A robot's supply cable leaves its metal foot at bench level, and its sheath must not rub on the edge or slide about. We need a small piece to guide it.

The opening is a notch 10 mm wide and 10 mm high, open at the bottom, where the bench closes it. The wall is 7.5 mm thick there. The cable is round, 7 mm across, and runs straight out through the middle of the notch, 5 mm above the bench. Inside the wall there is free space, and farther in a gland clamps the cable.

People will catch the cable and tug it outward. It must go in by hand before the foot is set down, and stay put while the foot is carried. Expect oil and cleaning fluid. 5,000 a year.

It has to give way when fitted and then grip, so it is a compression-moulded block of NBR, which stands oil.

The block is 10 mm high like the notch, with a 7 mm hole for the cable. Its waist is 10.4 mm wide, so the 10 mm notch squeezes it by 0.4 mm and closes it on the sheath. The waist is 7.8 mm long for the 7.5 mm wall. The squeeze takes 0.2 mm from the 1.7 mm of rubber on each side of the cable, or 12%. At 3 MPa, over 7 x 7.8 mm, that presses with about 19 N a side, and with a friction of 0.5 on both sides it holds about 19 N.

It is pushed in from inside. A flange 14 mm wide and 2 mm thick stays behind the wall and takes a light outward tug, up to the 19 N or so at which the sheath slips through. A harder one is left to the gland. The outer end tapers to 9 mm to find the notch, and behind the taper a barb 11.6 mm wide snaps out past the wall, which keeps the piece from slipping back inside. The notch is open below, so while the foot is carried only the squeeze keeps the piece from dropping out. Even oily, at a friction of 0.2, it holds about 8 N, and the hanging cable weighs under 1 N a metre. A harder pull downward can draw it out until the foot stands on the bench. Its outline is the same through its height, so it leaves a simple mould of two halves, with a loose pin between them for the cable's hole.

The model, in OpenSCAD:

```openscad
// Cable grommet. Snaps into the foot's notch from within and grips the cable; its flange takes a light pull.
//
// z runs outward along the cable, from the wall's inner face. The height lies along y, with the cable's axis at 0 and the bench 5 mm from it.

$fn = 96;

LEAD_IN = 0.5;
RELIEF_DEPTH = 10;
CABLE_NOTCH = 10;
BASE_CABLE = 7;
GROMMET = 7.8;
GROMMET_FLANGE = 2;
GROMMET_SQUEEZE = 0.4;
GROMMET_BARB = 0.8;

eps = 0.01;

waist = CABLE_NOTCH / 2 + GROMMET_SQUEEZE / 2;
flange = CABLE_NOTCH / 2 + GROMMET_FLANGE;
barb = CABLE_NOTCH / 2 + GROMMET_BARB;

side = [
    [flange, -GROMMET_FLANGE],
    [flange, 0],
    [waist, 0],
    [waist, GROMMET],
    [barb, GROMMET],
    [CABLE_NOTCH / 2 - LEAD_IN, GROMMET + GROMMET_FLANGE]
];

module grommet() {
    difference() {
        rotate([90, 0, 0])
            linear_extrude(RELIEF_DEPTH, center = true)
                polygon(concat(side, [for (i = [len(side) - 1 : -1 : 0]) [-side[i][0], side[i][1]]]));
        translate([0, 0, -GROMMET_FLANGE - eps])
            cylinder(h = GROMMET + 2 * GROMMET_FLANGE + 2 * eps, r = BASE_CABLE / 2);
    }
}

grommet();
```
